- Guides and seals a servo's five-wire lead where it leaves the case, and passes a 10 N pull on the lead to the case wall.
- Datum: the wall's outer face, on the lead's axis.
- Wall: 1.2 mm thick, with a slot 7.4 wide at its open top, narrowing to 7.1 at its floor. The slot's floor is 2.1 below the axis. A tongue comes down from above and stops 1.9 above the axis. The boot is in place before the slot slides over it.
- Lead: sleeve 2.9 across, with a cuff 5 across on the inside.
- Outside, the lead bends away under a mounting rail.
- Damp, 0 to 40 °C.
- One for each of 100,000 servos a year.

A soft part can seal by being squeezed, so this is moulded in TPE and made slightly too big for its seat. The neck is 4.2 mm high in a gap of 4.0, and 1.05 long in a wall of 1.2, so it is pressed from above and nips the wall from both sides. It is 7 wide, which lets the slot slide over it.

A flange inside and a pad outside, both 8.2 × 5.6 mm, overlap the slot's edges. The inner flange carries the pull.

The 2.7 mm bore stretches over the 2.9 mm sleeve. Its inner mouth is left square, so that the cuff bears flat on it.

Outside, the body tapers from 6 × 4.4 to 4.2 × 3.9 mm and ends 6 mm from the wall. It grows more flexible toward the tip, which spreads the wires' bend. A sliding pin in the tool, held at both ends, forms the bore.

CAD program (CadQuery, mm):

```python
"""Boot. Z runs outward along the lead from the wall's outer face; X is the width, Y the height."""

import cadquery as cq

BOOT_FLANGE = (-1.9, -1.05, 8.2, 5.6)
BOOT_NECK = (-1.05, 0, 7, 4.2)
BOOT_PAD = (0, 0.5, 8.2, 5.6)
BOOT_WAIST = (0.5, 1.1, 6, 4.2)
BOOT_COLLAR = (1.1, 1.8, 7, 4.9)
BOOT_ROOT, BOOT_TIP, BOOT_LENGTH, BOOT_CORNER = (6, 4.4), (4.2, 3.9), 6, 0.5
BOOT_BORE = 2.7


def rounded(width, height):
    """A rectangle with its corners rounded, centred on the axis."""
    return cq.Sketch().rect(width, height).vertices().fillet(BOOT_CORNER)


boot = cq.Workplane("XY")
for start, end, width, height in (BOOT_FLANGE, BOOT_NECK, BOOT_PAD, BOOT_WAIST, BOOT_COLLAR):
    boot = boot.union(
        cq.Workplane("XY", origin=(0, 0, start))
        .placeSketch(rounded(width, height))
        .extrude(end - start)
    )

spout = (
    cq.Workplane("XY", origin=(0, 0, BOOT_COLLAR[1]))
    .placeSketch(
        rounded(*BOOT_ROOT),
        rounded(*BOOT_TIP).moved(cq.Location((0, 0, BOOT_LENGTH - BOOT_COLLAR[1]))),
    )
    .loft(ruled=True)
)

# The bore's inner mouth is left square, for the sleeve's cuff to bear on
bore = (
    cq.Workplane("XY", origin=(0, 0, BOOT_FLANGE[0]))
    .circle(BOOT_BORE / 2)
    .extrude(BOOT_LENGTH - BOOT_FLANGE[0])
)

result = boot.union(spout).cut(bore)
```
